The link between shoulder and elbow of a robot arm that carries 5 kg.
- A joint housing sits at each end. Their faces are 280 mm apart, parallel and in line.
- Each housing has a spigot, Ø100.94 and 14 long, bored Ø88. In it are twelve radial M4 threads, 8 mm from the face, every 30° from 15°, and four Ø3.03 holes, 4 deep, in its end on Ø94 at ±30° and ±120°, for dowels. An O-ring round it, 1.2 to 3.2 mm from the face, seals against the link's bore; threadlocker seals the screws.
- A rubber band 9 mm wide, starting 3.5 mm from each face, hides the screws. Its seat is Ø109.4 and its outside Ø114.
- Wires coil inside and need Ø70 clear.
- Peak load 204 N m, in bending or twist.
- As light as practical, since the shoulder carries it. IP54, 300 a year.

A hollow link with thick ends and a thin middle suits a casting: A356, sand cast round one core. It is round, so both ends are turned, then reamed, drilled and painted.

Each end is a socket of Ø101, 14.3 deep, which leaves 0.3 behind the spigot so that the outer faces bear. Countersinks for the M4 screws lie in the band's groove. Their cones end at its floor, at Ø8.96. Run on 1 mm higher, they would reach Ø10.96 and cut pockets 1 mm deep into both its walls, under the rims, where no cutter reaches. A 6 mm 90° cutter, run round each hole with its full width level with the floor, clears the 9 mm groove by 0.02 a side; a graze there would lie under the band. Four dowels are pressed into the socket's floor. Alone they would take 204 / 0.047 / 4 = 1.1 kN each.

Between the bands the outside narrows from Ø114 to Ø89 and the hollow follows it with a 4.5 mm wall. At the waist that is 23% less metal than a straight tube of Ø114, and the Ø80 hollow still clears the wires. Stress at the waist is 204,000 / 24,000 = 8.5 MPa, so the wall is there for casting more than for strength.

The model, in build123d:

```python
"""Upper arm. z runs from the shoulder joint's axis (J2) at 0 to the elbow joint's (J3) at 408; the end faces lie at 64 and 344."""

import math
from functools import cache
from build123d import *

REACH = 904
UPPER_ARM = 408
FOREARM = 385
WRIST = REACH - UPPER_ARM - FOREARM
LEAD, EDGE = 0.5, 0.3  # chamfers
CLEAR = {2: 2.4, 2.5: 2.9, 3: 3.4, 4: 4.5}
SUNK_HEAD = 2.24  # ISO 10642, times the thread
PIN_GRIP = 0.02
END_GAP = 0.3  # behind a spigot's end, so that the seam's outer faces bear
WALL = 4.5  # cast links
JOINT_SIZES = dict(
    name=("Large", "Small"),
    seam_d=(114, 85), ring_w=(3.5, 3), band_w=(9, 6),
    out=(81, 58), port=(64, WRIST - 58), top=(86, 70),
    belly_d=(118, 88), belly_z=(-8, -4), crown_d=(107, 81), crown_r=(16, 9), dome=(1, 1),
    cut_z=(36, 28), cut_angle=(27, 25), blend_top=(64, 47),
    cap_wall=(2.5, 2.2), cap_circle=(100, 73), cap_angles=((45, 105, -105, -45), (60, 180, -60)), cap_pillar=(80, 60), bush_d=(4.5, 3.8),
    # seams
    spigot_d=(101, 73), spigot_bore=(88, 63), spigot_l=(14, 10), seam_m=(4, 2.5), seam_screw=(10, 8), seam_count=(12, 10), o_ring=(98, 70),
    pin_d=(3, 2.5), pin_l=(8, 6), pin_angles=((30, 120, -120, -30), (36, 108, -108, -36)),
    # strain wave gear with crossed roller bearing
    gear_size=(25, 17), gear_d=(110, 80), gear_l=(34, 26.5), race_l=(22, 15), spline_d=(85, 60), cam_d=(61, 42), cam_l=(11, 8),
    gear_m=(4, 3), gear_circle=(102, 74), gear_start=(0, 15), gear_screw=(35, 25), spline_circle=(77, 54), spline_screw=(12, 10),
    case_pilot=(88, 63), spline_pilot=(63, 44), web=(6, 4.5), shoulder=(12, 9), room_d=(106.5, 79), window=(34, 26),
    # motor
    carrier_d=(92, 66), carrier_t=(5, 4), hub_d=(50, 38), stator_d=(85, 60), stator_bore=(53, 38), stack=(23, 12), winding=(5.5, 4),
    shaft_d=(30, 25), shaft_bore=(23, 19), rotor_bore=(35, 28), bearing=(("6806", 30, 42, 7), ("6705", 25, 32, 4)), seal=((40, 5), (32, 4)),
    tip_d=(26, 21), tip_seal=((34, 4), (29, 4)),
    clip_d=(26.6, 22), clip_t=(1.5, 1.2), plate_spigot=(8, 7), plate_lip=(2, 1.5), lead_r=(38.2, 26.5), notch_w=(11, 9),
    shaft_ring=((29, 2.3), (24.2, 1.75)), bore_ring=((43.2, 2.3), (33.2, 2.3)), spring_strip=(0.5, 0.4), spring_free=(1.6, 1.45),  # snap rings by groove and width
    # brake, encoders, tube and board
    m=(3, 2.5), brake_d=(69, 48), brake_l=(18, 12), brake_circle=(62, 42), brake_screw=(20, 12),
    tube_d=(22, 18), tube_bore=(18, 15), tube_bearing=(("6704", 20, 27, 4), ("6703", 17, 23, 4)),
    track_d=(49, 40), head_r=(24.5, 20.5), head_angles=((80, 98), (74, 97)),
    pillar_circle=(78, 55), pillar_af=(5, 4.5), lower_pillar=(25, 19), upper_pillar=(10, 10), board_d=(92, 66), board_bore=(22, 16),
    link_mouth=((16, 27), (13, 15.8)), link_ways=(4, 3), bus_sockets=(((22, 10), (35, -17.5)), ((19.2, 8), (23.5, -8))),
    socket_r=(40.5, 28.5), port_tab_r=(18.5, 9.5), port_tab_angle=(-20, 0),
)


def spaced(count, start=0):
    return [start + 360 * k / count for k in range(count)]


def polar(r, angle):
    return r * math.cos(math.radians(angle)), r * math.sin(math.radians(angle))


def on_circle(d, angles):
    return [polar(d / 2, a) for a in angles]


class JointSize:
    """The sizes in one column of JOINT_SIZES that a link's end needs, and those that follow from them."""

    def __init__(j, column):
        size = {name: pair[column] for name, pair in JOINT_SIZES.items()}
        j.port, j.seam_d, j.ring_w, j.band_w = size["port"], size["seam_d"], size["ring_w"], size["band_w"]
        j.spigot_d, j.spigot_bore, j.spigot_l = size["spigot_d"], size["spigot_bore"], size["spigot_l"]
        j.seam_m, j.seam_count = size["seam_m"], size["seam_count"]
        j.pin_d, j.pin_angles = size["pin_d"], size["pin_angles"]
        j.socket_l = j.ring_w + j.band_w
        j.socket_depth = j.spigot_l + END_GAP
        j.pin_seat = j.socket_l + size["web"] - j.socket_depth
        j.seam_at = j.ring_w + j.band_w / 2
        j.seam_angles = spaced(j.seam_count, 180 / j.seam_count)
        j.pins = on_circle((j.spigot_d + j.spigot_bore) / 2 - LEAD, j.pin_angles)
        j.groove_d = size["gear_d"] - 0.6


LARGE = JointSize(0)
UPPER_ARM_WAIST = ((90, 104.5), (115, 96), (150, 91), (UPPER_ARM / 2, 89))  # distance from J2, diameter; the same from J3


def broken(corners):
    """Corners (diameter, z) or (diameter, z, chamfer) as points (radius, z)."""
    points = [Vector(c[0] / 2, c[1]) for c in corners]
    out = []
    for k, (p, corner) in enumerate(zip(points, corners)):
        beside = (points[k - 1], points[(k + 1) % len(points)])
        out += [p + (q - p).normalized() * corner[2] for q in beside] if len(corner) > 2 else [p]
    return [(p.X, p.Y) for p in out]


def turned(corners, on=Plane.XY, mode=Mode.ADD):
    """Revolves a profile about the normal of a plane."""
    with BuildSketch(Plane(on.origin, x_dir=on.x_dir, z_dir=-on.y_dir)) as profile:
        with BuildLine():
            Polyline(broken(corners), close=True)
        make_face()
    revolve(profile.sketch, Axis(on.origin, on.z_dir), mode=mode)


def ring(outside, inside, z0, z1, on=Plane.XY, mode=Mode.ADD):
    turned([(inside, z0), (outside, z0), (outside, z1), (inside, z1)], on, mode)


def facing(z, way, points):
    """Places at height z whose normals point up (1) or down (-1), out of the metal."""
    return [Plane((x, y, z), x_dir=(1, 0, 0), z_dir=(0, 0, way)).location for x, y in points]


def radial(d, z, angles, on=Plane.XY):
    """Places round a cylinder whose normals point outward."""
    return [on.location * Rot(0, 0, a) * Pos(d / 2, 0, z) * Rot(0, 90, 0) for a in angles]


def drilled(places, d, depth):
    with Locations(*places):
        Cylinder(d / 2, depth, align=(Align.CENTER, Align.CENTER, Align.MAX), mode=Mode.SUBTRACT)


def countersunk(places, m, depth):
    above = [place * Pos(0, 0, 1) for place in places]
    drilled(above, CLEAR[m], depth + 1)
    over = 0.01  # above the floor, for a clean cut; much higher, the cones would cut into the groove's walls
    with Locations(*[place * Pos(0, 0, over) for place in places]):
        Cone(m / 2, SUNK_HEAD * m / 2 + over, (SUNK_HEAD - 1) * m / 2 + over, align=(Align.CENTER, Align.CENTER, Align.MAX), mode=Mode.SUBTRACT)


def socket_holes(j, face):
    """A seam's female half: countersinks in line with the spigot's threads, and the seats of four dowels, spaced so that it fits one way only"""
    countersunk(radial(j.groove_d, j.seam_at, j.seam_angles, face), j.seam_m, (j.groove_d - j.spigot_d) / 2 + 0.5)
    drilled([face.location * p for p in facing(j.socket_depth, -1, j.pins)], j.pin_d - PIN_GRIP, j.pin_seat)


def socket_outside(j):
    """A link's end, from its face inward: a narrow land and the band's groove."""
    return [(j.seam_d, 0, EDGE), (j.seam_d, j.ring_w), (j.groove_d, j.ring_w), (j.groove_d, j.socket_l)]


def socket(j, face):
    """The female half of a seam"""
    turned([(j.spigot_d, 0, LEAD), *socket_outside(j), (j.spigot_d, j.socket_l)], face)
    ring(j.spigot_d, 0, j.socket_l, j.socket_depth, face, Mode.SUBTRACT)
    socket_holes(j, face)


UPPER_ARM_FACES = (Plane.XY.offset(LARGE.port), Plane((0, 0, UPPER_ARM - LARGE.port), x_dir=(1, 0, 0), z_dir=(0, 0, -1)))


@cache
def upper_arm_body(wall=0):
    """The waisted tube between its two bands; with a wall, its hollow."""
    first = (LARGE.port + LARGE.socket_l, LARGE.seam_d)
    half = [(d / 2 - wall, z) for z, d in (first, *UPPER_ARM_WAIST)]
    line = half + [(r, UPPER_ARM - z) for r, z in half[-2::-1]]
    with BuildPart() as body:
        with BuildSketch(Plane.XZ):
            with BuildLine():
                Spline(line)
                Polyline(line[-1], (0, line[-1][1]), (0, line[0][1]), line[0])
            make_face()
        revolve(axis=Axis.Z)
        if wall:
            for face in UPPER_ARM_FACES:
                turned([(LARGE.spigot_bore, 0), (LARGE.seam_d, 0), (LARGE.seam_d, LARGE.socket_depth + 18), (LARGE.spigot_bore, LARGE.socket_depth + 5)], face, Mode.SUBTRACT)
    return body.part


with BuildPart() as part:
    add(upper_arm_body())
    add(upper_arm_body(WALL), mode=Mode.SUBTRACT)
    for face in UPPER_ARM_FACES:
        socket(LARGE, face)

result = part.part
```
